A robot's waist turns more than a full circle, so its end stop needs a loose piece that the turning side pushes along. It slides in a curved groove of 65 mm mean radius, 12.6 mm wide and 21 mm deep. Urethane cushions, 15 mm high, have their faces 99° either side of the groove's middle. A hardened Ø12 pin comes round on the same radius with its tip, chamfered by 1.2 mm, 16 mm above the groove's floor, and a ring on the turning side passes 26 mm above that floor. The pin starts opposite the groove's middle and must travel at least 240° each way before the cushion resists. A run-in at full speed presses with about 3.5 kN. The place is greasy and closed; 1000 a year.

The pin's travel fixes the length. The pin itself takes up asin(6/65) = 5.3°, so the piece may span at most 180 + 99 - 5.3 - 240 = 33.7°. I make it 30°, which is 34 mm along the middle, and the pin stops at 243.7°.

It is 12 mm wide, with 0.3 mm of play on each side, and curved like the groove. At 25 mm high it passes 1 mm under the ring and gives the pin 7.8 mm to push on above its chamfer, while its lower part meets the whole height of the cushion.

Over those 7.8 mm the pin presses with 3500 / 7.8 = 450 N/mm, so the piece is C45 steel and not aluminium. A full-speed hit may still mark it, and it should be looked at afterwards. It is milled from a block, turned over and faced. The upright corners have a 1 mm radius so that they don't dig into the groove.

The part in CadQuery (millimetres):

```python
"""Stop dog."""

import math
import cadquery as cq


def polar(radius, angle, centre=(0, 0)):
    return centre[0] + radius * math.cos(math.radians(angle)), centre[1] + radius * math.sin(math.radians(angle))


STOP_PIN = 12
DOG_R = 65
DOG_H = 25
DOG_HALF = 15

inner = DOG_R - STOP_PIN / 2
outer = DOG_R + STOP_PIN / 2

result = (
    cq.Workplane("XY")
    .moveTo(*polar(inner, 180 - DOG_HALF))
    .threePointArc(polar(inner, 180), polar(inner, 180 + DOG_HALF))
    .lineTo(*polar(outer, 180 + DOG_HALF))
    .threePointArc(polar(outer, 180), polar(outer, 180 - DOG_HALF))
    .close()
    .extrude(DOG_H)
    .edges("|Z")
    .fillet(1)
)
```
